The last reducer of a robot's wrist has to be held on its housing and its flange covered against spatter, on 200 robots a year. Along the last axis, from the wrist centre, the reducer's flange lies between 74 and 81 mm, is 85 across and has eight clear holes for M4 on a 75 circle; its body, 66 across, goes on to 98, the housing's end face is at 76 and 92 across, and a turning tool flange begins at 102. The joint carries a peak of 54 N m.

The ring works as one large washer: eight M4 screws press it on the reducer's flange, and the flange on the housing. At about 6 kN each they hold 8 × 6,000 × 0.0375 × 0.15 = 270 N m by friction, five times the peak.

It is turned from aluminium tube, which wastes little metal on so wide a bore, and its holes are drilled in a jig. A web 6 mm thick carries the screw heads. A skirt reaches back over the flange and stops at 76.5, half a millimetre short of the housing, so the clamping force goes through the flange and nowhere else.

The outside is 98 mm, and slopes to 92 at the front. The ring ends at 87, which leaves 15 mm to the tool flange.

The part in FreeCAD (millimetres):

```python
"""Wrist ring."""

import math
import FreeCAD as App
import Part
from FreeCAD import Vector

CLEAR = {3: 3.4, 4: 4.5, 5: 5.5, 6: 6.6, 8: 9, 10: 11, 12: 13.5, 16: 18}
WRIST_OD = 85
WRIST_BODY = 66
WRIST_FLANGE_T = 7
HOUSING_END = 76
J6_SEAT = 74


def polar(r, angle):
    return r * math.cos(math.radians(angle)), r * math.sin(math.radians(angle))


def ring(d, count, start=0):
    return [polar(d / 2, start + 360 * k / count) for k in range(count)]


def spun(profile):
    """The solid that a profile of (radius, height) points sweeps about Z."""
    points = [Vector(r, 0, z) for r, z in profile]
    face = Part.Face(Part.makePolygon(points + points[:1]))
    return face.revolve(Vector(0, 0, 0), Vector(0, 0, 1), 360)


WRIST_SPOTS = ring(75, 8, 22.5)

RING_Z = J6_SEAT + WRIST_FLANGE_T
WRIST_RING = [(WRIST_OD / 2 + 0.2, HOUSING_END + 0.5), (48.5, HOUSING_END + 0.5), (49, HOUSING_END + 1), (49, RING_Z + 2), (46, RING_Z + 6), (WRIST_BODY / 2 + 0.2, RING_Z + 6), (WRIST_BODY / 2 + 0.2, RING_Z), (WRIST_OD / 2 + 0.2, RING_Z)]
WRIST_RING_HOLES = [Part.makeCylinder(CLEAR[4] / 2, 7, Vector(x, y, RING_Z - 0.5)) for x, y in WRIST_SPOTS]

result = spun(WRIST_RING).cut(WRIST_RING_HOLES)
Part.show(result)
```
